- Joins a robot's forearm to the reducer that rolls it, and encloses gears in grease.
- Zero is the reducer's output face; heights run toward the forearm. Angles start at the output's dowel and run anticlockwise, seen from the forearm.
- Output: Ø40 centring bore, eight M8 threads on Ø110, the first at 22.5°, one Ø8 dowel at 55 mm radius and 0°. The fixed case round it has a Ø128 bore, is Ø152 outside and ends at 8 mm.
- Forearm: face at 42 mm, Ø116 spigot 3 mm long, eleven M8 screws on Ø136 (12 positions, the one at 0° empty), one Ø8 dowel at 68 mm radius and 195°.
- A 6002 bearing (15 × 32 × 9) on the axis at 2 to 11 mm; a Ø15 tube runs through it.
- Gears start at 11 mm. They reach 44.5 mm from the axis, and 50 mm from 36 mm up.
- Zeroing gauge: two Ø4 pins, 30 mm apart along the axis. One enters the fixed case from outside, at −4 mm and 0°.
- Loads: about 700 N m bending, 660 N m peak torque.
- Grease must be renewable from outside. Dust and splashes.
- 800 a year.

Almost everything here is round and shares one axis, so I turn it from 6061-T6. Aluminium keeps weight off the arm.

A Ø126 boss enters the fixed case with 1 mm all round, and the Ø152 body starts 1 mm above the case, so nothing rubs. A Ø39.96 nose centres it in the reducer.

Inside, a Ø93 chamber clears the first gears by 2 mm. It widens to Ø104 at 33 mm, where the next gear reaches further out. The chamber floor is 11 mm thick and holds the bearing.

The eight output screws sit in counterbores with 26 mm of metal under their heads. At 18 kN each and friction of 0.15 they carry 8 × 18 × 0.15 × 55 = 1,190 N m, above the 660 N m peak. The forearm's threads are 17 mm deep, for strength in aluminium.

Flange sealant on the output face and on the forearm's face keeps grease in and splashes out. Two opposite M6 ports let fresh grease in and old grease out. A Ø4 hole in the rim takes a zeroing gauge.

The model, in CadQuery:

```python
"""Root housing. The ring between the reducer of J4, the roll axis, and the forearm, round the conical gears.
The reducer's output face, zero in the brief, is at z = 240 here."""

import math
import cadquery as cq


def polar(radius, angle):
    return radius * math.cos(math.radians(angle)), radius * math.sin(math.radians(angle))


def circle(diameter, count, first=0, without=()):
    """The points of a bolt circle."""
    return [polar(diameter / 2, first + 360 * k / count) for k in range(count) if k not in without]


PITCH = {6: 1, 8: 1.25}
CLEAR = {8: 9}
HEAD = {8: 13}
BEARINGS = {6002: (15, 32, 9)}
LEAD_IN = 0.8
PLAY = 0.04
BEARING_SEATS = {number: round(outside - 0.01, 2) for number, (_, outside, _) in BEARINGS.items()}  # M7
DOWEL, DOWEL_LENGTH = 8, 16
DOWELS = {"J4 carrier": (55, 0), "forearm": (68, 195)}
ZERO_PIN = 4
ZERO_DEPTH = 4
J4_CASE_END = 248
J4_OUTPUT = 240
J4_CASE = 152
J4_OUTPUT_SCREWS = circle(110, 8, 22.5)
ROOT_BEARING = 242
ROOT_FACE = 282
ROOT_PILOT = 116
ROOT_POCKET = 108
FOREARM_SCREWS = circle(136, 12, without=(0,))
ROOT_PORT, J4_ZERO = 256, 266

pilot = ROOT_PILOT / 2
pocket = (ROOT_POCKET - 4) / 2
bearing = BEARING_SEATS[6002] / 2

# the ring with its stepped bore
outside = [
    (14, J4_OUTPUT - 5),
    (19.2, J4_OUTPUT - 5),
    (20 - PLAY / 2, J4_OUTPUT - 4.2),
    (20 - PLAY / 2, J4_OUTPUT),
    (63, J4_OUTPUT),
    (63, J4_CASE_END + 1),
    (J4_CASE / 2, J4_CASE_END + 1),
    (J4_CASE / 2, ROOT_FACE - 1),
    (J4_CASE / 2 - 1, ROOT_FACE),
]
bore = [
    (pilot + LEAD_IN, ROOT_FACE),
    (pilot, ROOT_FACE - LEAD_IN),
    (pilot, ROOT_FACE - 4),
    (pocket, ROOT_FACE - 4),
    (pocket, ROOT_FACE - 9),
    (93 / 2, ROOT_FACE - 9),
    (93 / 2, ROOT_BEARING + 9),
    (bearing + LEAD_IN, ROOT_BEARING + 9),
    (bearing, ROOT_BEARING + 9 - LEAD_IN),
    (bearing, ROOT_BEARING),
    (14, ROOT_BEARING),
]
housing = cq.Workplane("XZ").polyline(outside + bore).close().revolve(360, (0, 0), (0, 1))

# screws and dowel from the forearm's face; under the blind threads the tap drill runs on
housing = (
    housing.copyWorkplane(cq.Workplane("XY", origin=(0, 0, ROOT_FACE)))
    .pushPoints(J4_OUTPUT_SCREWS)
    .cboreHole(CLEAR[8], HEAD[8] + 1, ROOT_FACE - (J4_OUTPUT + 26))
    .pushPoints(FOREARM_SCREWS)
    .hole(8, 17)
    .pushPoints(FOREARM_SCREWS)
    .hole(round(8 - PITCH[8], 1), 17 + 2 * PITCH[8])
    .pushPoints([polar(*DOWELS["forearm"])])
    .hole(DOWEL, DOWEL_LENGTH / 2 + 1)
)

# dowel of the J4 carrier
housing = housing.cut(
    cq.Workplane("XY", origin=(0, 0, J4_OUTPUT))
    .pushPoints([polar(*DOWELS["J4 carrier"])])
    .circle(DOWEL / 2)
    .extrude(DOWEL_LENGTH / 2 + 1)
)

# zero pin
housing = housing.cut(
    cq.Workplane("YZ", origin=(J4_CASE / 2 - ZERO_DEPTH, 0, J4_ZERO))
    .circle(ZERO_PIN / 2)
    .extrude(ZERO_DEPTH + 2)
)

for side in (1, -1):  # grease inlet and outlet of the conical gears
    thread = (
        cq.Workplane("XZ", origin=(0, side * (J4_CASE / 2 - 9), ROOT_PORT))
        .circle(6 / 2)
        .extrude(-side * (9 + 2))
    )
    drill = (
        cq.Workplane("XZ", origin=(0, side * 40, ROOT_PORT))
        .circle((6 - PITCH[6]) / 2)
        .extrude(-side * (J4_CASE / 2 - 40))
    )
    housing = housing.cut(thread).cut(drill)

result = housing
```
